Five 4 mm steel balls, 72° apart, lock a prosthetic hand's 30 mm stub in its wrist, and this sleeve keeps them in or lets them out. The balls sit in holes of a 36 mm cup. Locked, their centres stand 16.05 mm from the axis; to free the stub they must reach 17 mm. The sleeve is fixed in a ring of 41 mm bore. From the locked position the ring is first pushed back 1.8 mm, then turned 20°, and only then may the balls retreat. With the ball plane as datum, the ring's front lip is 4.2 mm ahead, a wave spring of 36.6 x 40.2 mm presses with 20 N from 6 mm behind, and an M3 stop screw sits 3.5 mm behind, 20° round from one ball. The screw's tip runs in an L-shaped slot of the cup, which bars the turn until the ring has been pushed back. A 310 N pull on the hand is shared by the balls. Expect sweat, daily use and 300 arms a year.

Each ball takes 62 N of the pull and is wedged outwards against this sleeve, at a single point. Aluminium would dent there. O1 tool steel would be hard enough, but it rusts in sweat, and the bore has only 0.05 mm of room round the cup, so rust could jam the release. The sleeve is therefore 440C stainless, turned, fluted and tapped, then hardened to 58 HRC, ground on both diameters and passivated.

The 36.1 mm bore runs over the cup and holds the balls in. Five pockets let them out. They are shallow arcs of 5 mm radius, 1.25 mm deep, so a ball's centre can reach 17.3 mm, 0.3 more than it needs. Their gentle flanks push the balls back in when the ring is turned closed.

The pockets lie 20° round from the locked balls and run only 5 mm in from the front. Unless the sleeve is pushed back, a ball overlaps the pocket's end by 1.2 mm and cannot drop in fully. That alone would not hold the hand: the balls would bear on the pocket's edge at a slant, and a pull of some 60 N, more with friction, would wedge the sleeve back against its 20 N spring. It is the stop screw, in its L-shaped slot, that bars a turn without the push.

The wall is 2.5 mm, enough for five threads of the M3 stop screw, and 1.2 mm remains behind each pocket.

The model, in CadQuery:

```python
"""Ball sleeve. Z runs forward, to the hand; the ball plane is at Z = -6.5, and one locked ball lies on +X."""

import math
import cadquery as cq

PRESS = 0.02


def polar(r, angle, z=0):
    return cq.Vector(r * math.cos(math.radians(angle)), r * math.sin(math.radians(angle)), z)


CUP_D = 36
KEYS = 5
SLEEVE_D = 41
SLEEVE_Z = (-12.5, -2.3)
FLUTE_D, FLUTE_R, FLUTE_DEPTH = 10, 14.3, 5  # the balls' release pockets, whose shallow flanks cam the balls back in
RING_TURN = 20
DOG_D = 3
DOG_ANGLE = -52
DOG_Z = -10

# The ring, with a lead-in chamfer on each edge
sleeve = (
    cq.Workplane("XY", origin=(0, 0, SLEEVE_Z[0]))
    .circle(SLEEVE_D / 2 + PRESS)
    .circle((CUP_D + 0.1) / 2)
    .extrude(SLEEVE_Z[1] - SLEEVE_Z[0])
    .faces("|Z")
    .edges()
    .chamfer(0.4)
)

flutes = (
    cq.Workplane("XY", origin=(0, 0, SLEEVE_Z[1]))
    .polarArray(FLUTE_R, -RING_TURN, 360, KEYS)
    .circle(FLUTE_D / 2)
    .extrude(-FLUTE_DEPTH)
)

# The dog screw's hole, through one wall
dog_hole = (
    cq.Workplane(cq.Plane(origin=(0, 0, DOG_Z), xDir=(0, 0, 1), normal=polar(1, DOG_ANGLE)))
    .circle(DOG_D / 2)
    .extrude(SLEEVE_D)
)

result = sleeve.cut(flutes).cut(dog_hole)
```
